Design the conductor that joins a breaker's trip coil to its stationary contact tip and leads the arc away.

- Datum: centre of the tip's back; x toward the arc plates, z up.
- Tip: 4.0 mm high, 4.4 mm wide, facing −x. The moving arm presses it with 6 N and rises from it.
- Coil end: 2.2 mm copper wire. Its side lies in the plane x = 9.1 and slopes down to z = 7.1.
- A steel yoke occupies the same plane above z = 12.
- Arc plates: a stack from x = 10.3 to 21.5, top face at z = 2.1, with 0.8 mm between plates. The arc must end on a conductor above them, forming one more gap.
- Room across: 15 mm.
- Duty: 20 kA surges (5,600 A²s) and 25 kA faults.
- Volume: 60,000 a year.

One folded copper strip does both jobs, so no joint lies between the tip's seat and the arc's path. It is 6.4 × 1.2 = 7.7 mm², which a 5,600 A²s surge warms by about 0.5 K.

From the coil the strip drops, crosses to the tip and runs down behind it. Current flows down this leg and up the moving arm, so the loop's field drives the arc down, off the tip.

Below the tip the strip turns back sharply and climbs to the arc plates. The arc's foot can follow this horn without a break. Its flat end lies 0.9 mm above the top plate and runs 1.2 mm past the stack, so it forms the last gap over the plates' whole length.

The bends have an inside radius of 1.2 mm, which keeps the seat flat to 2.2 mm below the tip's centre; the tip reaches down 2.0 mm. With a radius of 1.5 mm the return bend would start at 1.4 mm, and the tip's lower edge would stand off by 0.07 mm.

The upper end stops 1.3 mm short of the yoke and leaves about 4 mm of sloping wire to weld.

Stamping suits the constant strip. The sharp return needs forming slides from several sides.

The part in CadQuery (millimetres):

```python
"""Fixed contact. The centre of the tip's back lies at x = -4.5, y = 0, z = 20."""

import cadquery as cq

STRIP, STRIP_WIDE, STRIP_BEND = 1.2, 6.4, 1.2  # a wider return bend would start behind the tip
YOKE_X = (4, 22.4)
FIXED_PATH = [(YOKE_X[0], 30.7), (YOKE_X[0], 25), (-3.9, 24), (-3.9, 13), (5.3, 23.6), (18.2, 23.6)]


def poly(*corners):
    """A closed outline; a corner's third number is its radius."""
    points = [c[:2] for c in corners]
    sketch = cq.Sketch().polygon(points + points[:1])
    for x, y, radius in (c for c in corners if len(c) == 3):
        sketch = sketch.vertices(cq.selectors.NearestToPointSelector((x, y, 0))).fillet(radius).reset()
    return sketch


def band(path, thick=STRIP, bend=STRIP_BEND):
    """The edge view of a strip that is bent along its middle line."""
    points = [cq.Vector(*p) for p in path]
    steps = [(b - a).normalized() for a, b in zip(points, points[1:])]
    normals = [cq.Vector(-step.y, step.x) for step in steps]
    sides = {1: [], -1: []}
    for point, before, after in zip(points, normals[:1] + normals, normals + normals[-1:]):
        for side, corners in sides.items():
            at = point + (before + after) * (side * thick / 2 / (1 + before.dot(after)))
            turn = before.cross(after).z * side
            corners.append((at.x, at.y) if before is after else (at.x, at.y, bend if turn > 0 else bend + thick))
    return poly(*sides[1], *sides[-1][::-1])


path = FIXED_PATH
wide = STRIP_WIDE
thick = STRIP
bend = STRIP_BEND

result = cq.Workplane("XZ").placeSketch(band(path, thick, bend)).extrude(wide / 2, both=True)
```
